This part pins a poolside actuator to its frame and houses the brake that takes the screw's thrust. Datum: the gearbox housing's inner shoulder, z toward the screw.

1. Frame pin 12.7 mm at z −21, between ears 26 mm apart that reach to z −5.
2. Housing: 50 mm bore, to be sealed; end wall z 0 to −3 with a 25.5 mm hole. A 4 mm pin hole on radius 19, in line with the frame pin's axis, keys the two against 15 N m.
3. Brake: 44 mm friction disc rubbing on a flat at z 6. An M46 × 1 retainer seats on a rim at z 54.3 and needs 5 mm of thread.
4. Screw tail: runs in a bush 12 × 8 below the flat.
5. Thrust 6.8 kN both ways, 9.6 kN if jammed.
6. Pool water outside, grease inside.
7. 4,000 a year.

Eye and cup are one piece, so a push crosses no joint between brake and pin. It is turned from 42CrMo4 bar, cross drilled, reamed and zinc plated with a tapered rubber plug in the cup's mouth, the only way in, so that the inside stays bare steel. Plated all over, it would carry zinc on the flat at z 6 too, where the friction disc would rub it off into the grease and change the brake's grip. After plating the bare inside is wiped with the brake's own grease, against rust until assembly. The thread is then degreased, because thread locker holds the retainer in it and won't grip on grease.

The shank is 24.96 mm, to pass the housing and fit the ears. At the 12.8 mm eye its net section is 184 mm², and 9,600 / 184 = 52 MPa. The cup is 49.96 mm outside with a 44.9 mm bore, which leaves 2 mm of wall outside the thread.

A circlip groove starts at z −3.3, in the 2 mm between housing and ears. It keeps the housing on with 0.3 mm of play. An O-ring groove, 1.15 mm deep, sits at z 2 to 4, where the floor backs it. A blind 4 mm hole takes the key pin.

Zinc will wear at the pin and is the weak point against pool water; the steel is chosen for the loaded threads and rubbing face.

CAD program (OpenSCAD, mm):

```openscad
// Rear mount. The eye and the cup that holds the brake are one piece, so the thrust passes no casting.

$fn = 96;
eps = 0.01;

EYE_D = 12.8;
EYE_EDGE = 11.5;
EYE_SINK = 16;
BUSH_D = 12;
BUSH_DEEP = 9;
SLIP = 0.04;
FLOAT = 0.3;
GROOVE_W = 2;
GROOVE_DEEP = 1.15;
POINT = tan(31);  // a drill's point, over its radius
DRUM_L = 11;
DRUM_GAP = 0.2;
CENTRE_L = 11;
LINING_T = 4;
END_PLAY = 0.4;
CUP_D = 50;
CUP_BORE = 44.9;
CUP_THREAD = 46;
CUP_FLOOR = 6;
CUP_RING_Z = 2;
RETAINER_Z = -60;
RETAINER_T = 8;
RETAINER_RIM = 1.5;
CENTRE_Z = RETAINER_Z - LINING_T - DRUM_L - DRUM_GAP - END_PLAY - CENTRE_L;
FLOOR_Z = CENTRE_Z - DRUM_GAP - DRUM_L - LINING_T;
CUP_Z = FLOOR_Z - CUP_FLOOR;
CUP_L = RETAINER_Z + RETAINER_T - RETAINER_RIM - CUP_Z;
CUP_THREAD_L = RETAINER_T;
SHANK_D = 25;
SHANK_L = 32.5;
SHANK_EDGE = 3;
SLEEVE_END = 3;
MOUNT_CLIP = SLEEVE_END + FLOAT;
INDEX_D = 4;
INDEX_R = 19;
INDEX_DEEP = 3;
CLIP_D = 23.9;
CLIP_W = 1.3;

module bore(x, y, d, start, end) {
    translate([x, y, start])
        cylinder(d = d, h = end - start);
}

module band(inner, outer, start, length) {
    translate([0, 0, start])
        linear_extrude(length)
            difference() {
                circle(d = outer);
                circle(d = inner);
            }
}

module eye(bar_d, z) {
    translate([0, 0, z]) {
        rotate([0, 90, 0])
            cylinder(d = EYE_D, h = bar_d + 2, center = true);
        for (s = [-1, 1])
            translate([s * bar_d / 2, 0, 0])
                rotate([0, -90 * s, 0])
                    cylinder(d1 = EYE_SINK, d2 = 0, h = EYE_SINK / 2);
    }
}

module mount() {
    r = (CUP_D - SLIP) / 2;
    shank = (SHANK_D - SLIP) / 2;
    hole = CUP_FLOOR - BUSH_DEEP;

    difference() {
        rotate_extrude()
            polygon([
                [0, -SHANK_L],
                [shank - SHANK_EDGE, -SHANK_L],
                [shank, SHANK_EDGE - SHANK_L],
                [shank, 0],
                [r - 1, 0],
                [r, 1],
                [r, CUP_L],
                [CUP_BORE / 2, CUP_L],
                [CUP_BORE / 2, CUP_FLOOR],
                [BUSH_D / 2, CUP_FLOOR],
                [BUSH_D / 2, hole],
                [0, hole - POINT * BUSH_D / 2]
            ]);
        bore(0, 0, CUP_THREAD, CUP_L - CUP_THREAD_L, CUP_L + eps);
        band(CUP_D - 2 * GROOVE_DEEP, CUP_D + 1, CUP_RING_Z, GROOVE_W);
        band(CLIP_D, SHANK_D + 1, -MOUNT_CLIP - CLIP_W, CLIP_W);
        eye(SHANK_D, EYE_EDGE - SHANK_L);
        bore(INDEX_R, 0, INDEX_D, -eps, INDEX_DEEP);
    }
}

// Zinc plated with the cup's mouth plugged: the inside, with the flat that the friction disc rubs on, stays bare steel
mount();
```
